Inside a robot joint, one shaft links motor, gear input, brake and speed sensor. It turns at up to 3,000 rpm round a 14 mm cable tube, which turns slowly with the output.

From the front bearing's front face, positive rearward, in mm:
- gear input: bore 25, over the shaft from −3 to 0, held by four M2.5 screws on a 20 circle that reach 5.5 into the shaft
- front bearing 25 x 37 x 7: 0 to 7; takes thrust both ways
- rotor carrier: bore 26, front at 9.5, 12 long, bonded
- rear bearing 20 x 32 x 7: 24 to 31, spring-loaded forward
- brake disc: 35.1 to 37.6, hole 19.5 round with two flats 18 apart
- magnet ring: bore 17.5, 47.6 to 49.6, must pull off again

The motor gives up to 2.2 N·m, the brake 1.4. Each arm has two of these joints, 1,200 a year in all.

The bearings and the tube leave a thin shaft with small threads, so I choose 42CrMo4. It also grows with heat as the bearing rings do. It is turned, then two flats are milled.

The bore is 15 mm, which clears the tube by 0.5 mm all round. The front end is 25 mm across, so the M2.5 threads stand in a 5 mm wall with 1.25 mm on either side.

A 30 mm collar behind the front bearing, stepped down to 28.8 mm where it meets the inner ring, locates both that bearing and the carrier. From there every diameter steps down: 26, 23.8, 20, 19.5, 17.5. So carrier, rear bearing, brake disc and magnet ring all go on from the rear.

The flats are 18 mm apart and the magnet seat is 17.5, so they don't cut into it. At the flats the wall is 1.5 mm. As a tube of 15 by 18 mm it sees about 2.4 MPa from the brake, so fits decide the sizes, not strength. The magnet ring's seat is only 0.015 mm over, a light press.

The model, in CadQuery:

```python
"""Large rotor shaft. z points rearward, and the front bearing's front face lies at z = 31.8, so the shaft runs from 28.8 to 81.4."""

import math
import cadquery as cq

DRILL_POINT = 140
GLUE_PLAY = 0.04
EDGE = 0.3  # chamfer on turned corners
BALL_GRIP = 0.01
RING_GRIP = 0.015

WEB, BEARING_LIP = 8, 1  # between gear and motor; before a ball bearing
WASHER_H = 1.6
CUP_BOSS_H = 0.5  # the hub's face under the flexspline stands so far proud of the lip that clamps the bearing
ROTOR_OVERHANG = 2
RUNNING = 0.5
ROTOR_SEAT, ROTOR_SHOULDER, CARRIER_LIP = 26, 2, 1.5  # on the shaft: for the carrier of the rotor
ENCODER_T = 2
ENCODER_GAP = 1

front_ball, rear_ball = (25, 37, 7), (20, 32, 7)
shaft_bore = 15
shoulder, lip = 5.5, 4
cup_l, spline_w = 21.8, 10
stack, motor_l = 13, 24
rear_gap = -4
brake = (56, 13)

# levels
cup_z = lip - shoulder + CUP_BOSS_H
web_z = cup_z + cup_l + spline_w
shaft_z = web_z - 2
motor_z = web_z + WEB
stator_z = motor_z + RUNNING
stack_z = stator_z + (motor_l - stack) / 2
rotor_z, rotor_end = stack_z - ROTOR_OVERHANG, stack_z + stack + ROTOR_OVERHANG
rear_z = rotor_end + rear_gap
back_z = rear_z + rear_ball[2] + WASHER_H + BEARING_LIP
ring_z = back_z + brake[1] + ENCODER_GAP
end = ring_z + ENCODER_T


def race_d(ball):
    """Where a ball bearing's inner ring is taken to end."""
    return round(ball[0] + 0.32 * (ball[1] - ball[0]), 1)


# The rotor shaft's end in the brake: its diameter, its width across the flats, and the seat of the encoder ring behind.
d, flats, seat = rear_ball[0] - 0.5, rear_ball[0] - 2, rear_ball[0] - 2.5

# each step: diameter, z to, chamfer at its front, chamfer at its rear
steps = [
    (front_ball[0] + BALL_GRIP, motor_z, EDGE, 0),
    (race_d(front_ball), stator_z, 0.2, 0),
    (ROTOR_SEAT + 2 * ROTOR_SHOULDER, rotor_z - CARRIER_LIP, 0.24, EDGE),
    (ROTOR_SEAT - GLUE_PLAY, rear_z - 1, 0, EDGE),
    (race_d(rear_ball), rear_z, 0, EDGE),
    (rear_ball[0] + BALL_GRIP, rear_z + rear_ball[2], 0, 0.102),
    (d, ring_z, 0, EDGE),
    (seat + RING_GRIP, end, 0, EDGE),
]
points, z = [], shaft_z
for diameter, to, front, rear in steps:
    r = diameter / 2
    points += [(r - front, z), (r, z + front)] if front else [(r, z)]
    points += [(r, to - rear), (r - rear, to)] if rear else [(r, to)]
    z = to
bore_r = shaft_bore / 2
points += [(bore_r + EDGE, end), (bore_r, end - EDGE), (bore_r, shaft_z + EDGE), (bore_r + EDGE, shaft_z)]

shaft = cq.Workplane("XZ").polyline(points).close().revolve(360, (0, 0), (0, 1))

# flats for the brake's hub
shaft = shaft.cut(
    cq.Workplane("XY", origin=(0, 0, back_z))
    .rarray(1, flats + 2, 1, 2)
    .rect(d, 2)
    .extrude(end - back_z)
)

# blind M2.5 threads for the wave generator's screws
screw_d, pitch, screw_pcd = 2.5, 0.45, 20
depth, core_depth = 6.3, 7.2  # of the thread, and of the drill's full diameter under it
lead = 0.3
core = (screw_d - pitch) / 2
cone = 1 / math.tan(math.radians(DRILL_POINT / 2))
thread = (
    cq.Workplane("XZ")
    .polyline([
        (0, -lead), (screw_d / 2, -lead), (screw_d / 2, depth),
        (core, depth), (core, core_depth), (0, core_depth + core * cone),
    ])
    .close()
    .revolve(360, (0, 0), (0, 1))
    .val()
)
threads = (
    cq.Workplane("XY", origin=(0, 0, shaft_z))
    .polarArray(screw_pcd / 2, 45, 360, 4)
    .eachpoint(lambda at: thread.moved(at), True)
)

result = shaft.cut(threads)
```
